A small pneumatic vibrator shakes powder off the filter inside a stainless box, but the box's wall is only 1.5 mm thick and cannot hold screws that are shaken all day. This part gives the vibrator a firm seat on the outside of that wall, which slopes at 35° from the vertical, is about 99 mm long up the slope and 60 mm wide, and is flat; the seat's centre lies 55 mm up the slope. The vibrator's foot is 84 x 20 mm and 7 mm thick, with two holes for M5 screws 68 mm apart along the slope; nothing may open a way into the box, the outside is wiped daily, and 20 are made a year.

Two M5 screws need real thread depth, and the wall would give them less than two turns. A welded pad of 6 mm 304 has 7.5 turns, and the screws, which enter by 5 mm, hold in about six of them. Being of stainless, it welds to the wall and stands wiping.

It is cut by laser and tapped. The length is the foot's, 84 mm, which just fits on the slope: with its centre 55 mm up it ends 2 mm short of the upper edge. The width is 24 mm, 2 mm more than the foot on each side. The weld all round spreads the shaking over 84 x 24 mm of thin wall and not over two points.

The two M5 holes go right through the pad, 68 mm apart, and the wall behind closes them, so no powder gets out. A 12 mm screw through the 7 mm foot enters by 5 mm and stops short of the wall.

The corners have a 3 mm radius, so the weld can run round without a sharp turn.

The model, in CadQuery:

```python
"""Vibrator pad."""

import cadquery as cq

VIBRATOR_PAD = (84, 24, 6)
VIBRATOR_HOLES = 34

result = (
    cq.Workplane("XY")
    .box(*VIBRATOR_PAD, centered=(True, True, False))
    .edges("|Z")
    .fillet(3)
    .faces(">Z")
    .workplane(origin=(0, 0, VIBRATOR_PAD[2]))
    .pushPoints([(-VIBRATOR_HOLES, 0), (VIBRATOR_HOLES, 0)])
    .hole(5)
)
```
